- When the aircraft is folded for the road, each side arm rests in an open plastic ring. This part lies between ring and arm, and keeps the arm from falling out.
- Ring: 52 mm bore, 16 mm wide, axis horizontal. It is open sideways over 62° to each side of the mouth's middle.
- Arm: carbon tube, 42 mm across. It is pushed in sideways by hand.
- The tube doesn't lie along the ring's axis. It slopes in the vertical plane, by 13° in some rings and 15.5° in others, and one part must serve both.
- Load: the arm's weight, with jolts on farm tracks.
- It must not scratch the tube. Sun, rain, dust.
- 80,000 a year.

A plain round lining would touch a sloping tube only at its edges. I give the bore a ridge in the middle, with flanks that fall away at 18°. This is more than the steepest tube's 15.5°, so the tube rests on the ridge in either ring.

Cut by the ring's plane, the steepest tube is 42/cos 15.5° = 43.6 mm tall. The ridge is 43.8 mm across, which leaves a close fit without squeezing.

The lining is open over 70° to each side. At the ridge its lips stand 2 × 21.9 × sin 70° = 41.2 mm apart, so the tube has to press them about 2 mm wider to get in or out. That is the catch, and it needs no moving piece.

The ring's own lips are hard plastic, and the tube must pass clear of them. Open over 62° to each side, they stand 2 × 26 × sin 62° = 45.9 mm apart, and over the ring's 16 mm of width the steepest tube takes up 43.6 + 16 × tan 15.5° = 48.0 mm. It would scrape at two opposite corners, by about 1 mm each, whenever it goes in or out. Opened to 70° like the lining, they would clear it by only 0.4 mm a side, and a hand doesn't push an arm in that straight.

So I ask the ring's designer to open it to 75° to each side, and this must be done before the liner is made. Its lips then stand 2 × 26 × sin 75° = 50.2 mm apart, and the tube touches only rubber as long as it comes in within 1.1 mm of the middle. The lining's ends reach 2.3 mm past the ring's. The catch doesn't hang on these free ends alone: where the ring's backing stops, the ridge is 2 × 21.9 × sin 75° = 42.3 mm across, still 1.3 mm less than the steepest tube. The tube at 13° is 42/cos 13° = 43.1 mm tall, so there it is 0.8 mm less.

EPDM gives way at the lips, cushions the jolts and stands sunlight. The liner is 4.1 mm thick at the ridge and 14 mm wide, 1 mm inside each face of the ring, and it is bonded in.

The model, in CadQuery:

```python
"""Cradle liner. The folded tube snaps past its two lips. The ring's axis, horizontal in use, lies along z here, and the mouth looks to +x"""

import math
import cadquery as cq

DRAFT = 1
TUBE_D = 42
CRADLE_T = 16
CRADLE_R = 26


def tan(angle):
    return math.tan(math.radians(angle))


def polar(radius, angle):
    return radius * math.cos(math.radians(angle)), radius * math.sin(math.radians(angle))


half, ridge, mouth = CRADLE_T / 2 - 1, TUBE_D / 2 + 0.9, 70
side = CRADLE_R - half * tan(DRAFT)
liner = (
    cq.Workplane("XZ")
    .polyline([(ridge + 2.3, -half), (side, -half), (CRADLE_R - 0.02, 0), (side, half), (ridge + 2.3, half), (ridge, 0)])
    .close()
    .revolve(360, (0, 0), (0, 1))
)

# The mouth widens to both sides of the parting plane
wedge = [(0, 0), polar(40, -mouth), (50, 0), polar(40, mouth)]
shift = half * tan(DRAFT) / math.sin(math.radians(mouth))
opening = (
    cq.Workplane("XY", origin=(-shift, 0, -half))
    .polyline(wedge).close()
    .workplane(offset=half).center(shift, 0)
    .polyline(wedge).close()
    .workplane(offset=half).center(-shift, 0)
    .polyline(wedge).close()
    .loft(ruled=True)
)

result = liner.cut(opening)
```
